A 3.5 m clamping beam is trimmed by a few tenths of a millimetre with a tie over its crown, and this post holds the tie off the crown. Heights count from the crown's seat, a flat 40 × 40 mm: it has a hole 20.5 mm wide and 30 mm deep, an M20 nut 18 mm high stands on it and is turned to lift the post, and the tie's underside, bent with a radius of 40 mm, has its corner at 210 mm and falls at 13.6° to both sides. The tie is a 30 × 16 mm flat bar that yields at 355 MPa, so it presses on the post with at most 2 × 170 kN × sin 13.6° = 80 kN; 60 posts are needed a year.

This is a strut with a nut for a foot, so a plain round bar does. I take bright bar of 42CrMo4, quenched and tempered, 20 mm thick: its drawn surface is already the outside diameter of the M20 thread at the foot. The thread's stress area of 245 mm² carries 80 kN at 327 MPa. S355 would weld more easily, but at this thickness it yields at 345 MPa. A load 0.12 mm off the axis would use up the 18 MPa between them, and neither weld nor nut sits that true: the post could bend before an overtightened tie gives. 42CrMo4 yields at 750 MPa, and the 423 MPa that remain leave room for a load 2.8 mm off the axis. In return, post and tie are preheated to 250 °C where they meet, welded with a low-hydrogen filler and left to cool slowly under a blanket; the thread, over 170 mm away, keeps its strength.

The foot reaches 25 mm into the hole, which guides it and leaves 5 mm below it for slackening the tie. The thread is 55 mm long and so ends 30 mm above the seat, clear of the nut even with the tie slackened. A 2 mm chamfer starts the nut. The top is cut flat 207.6 mm above the seat, because the tie has fallen 2.4 mm at the post's edge; there the two touch, and the weld closes the small gap. Paint stops short of the thread.

The model, in build123d, lacks the thread:

```python
"""Truss post. Welded under the tie; origin where its threaded foot enters the face plate."""

from build123d import *

INNER = 1770
FACE_END = 668
FACE_CROWN = 886
TRUSS_APEX = 1096
POST_D = 20  # of 42CrMo4, quenched and tempered: in S355 the foot could bend before the tie gives
TRUSS_FALL = (TRUSS_APEX - FACE_END) / INNER
TRUSS_SINK = 25


def outline(plane, corners):
    """A polygon on a plane; a third number rounds that corner."""
    points = [c[:2] for c in corners]
    clockwise = sum(a[0] * b[1] - a[1] * b[0] for a, b in zip(points, points[1:] + points[:1])) < 0
    with BuildSketch(plane) as shape:
        Polygon(*(points[::-1] if clockwise else points), align=None)
        for u, v, r in (c for c in corners if len(c) == 3):
            fillet(shape.vertices().sort_by_distance((u, v, 0))[0], r)
    return shape.sketch


def turn(profile, mode=Mode.ADD):
    """Revolves (radius, z) corners about z."""
    revolve(outline(Plane.XZ, profile), Axis.Z, mode=mode)


def truss_line(x):
    return TRUSS_APEX - TRUSS_FALL * abs(x)


r, top = POST_D / 2, truss_line(POST_D / 2) - FACE_CROWN
with BuildPart() as p:
    turn([(0, -TRUSS_SINK), (r - 2, -TRUSS_SINK), (r, 2 - TRUSS_SINK), (r, top), (0, top)])

result = p.part
```
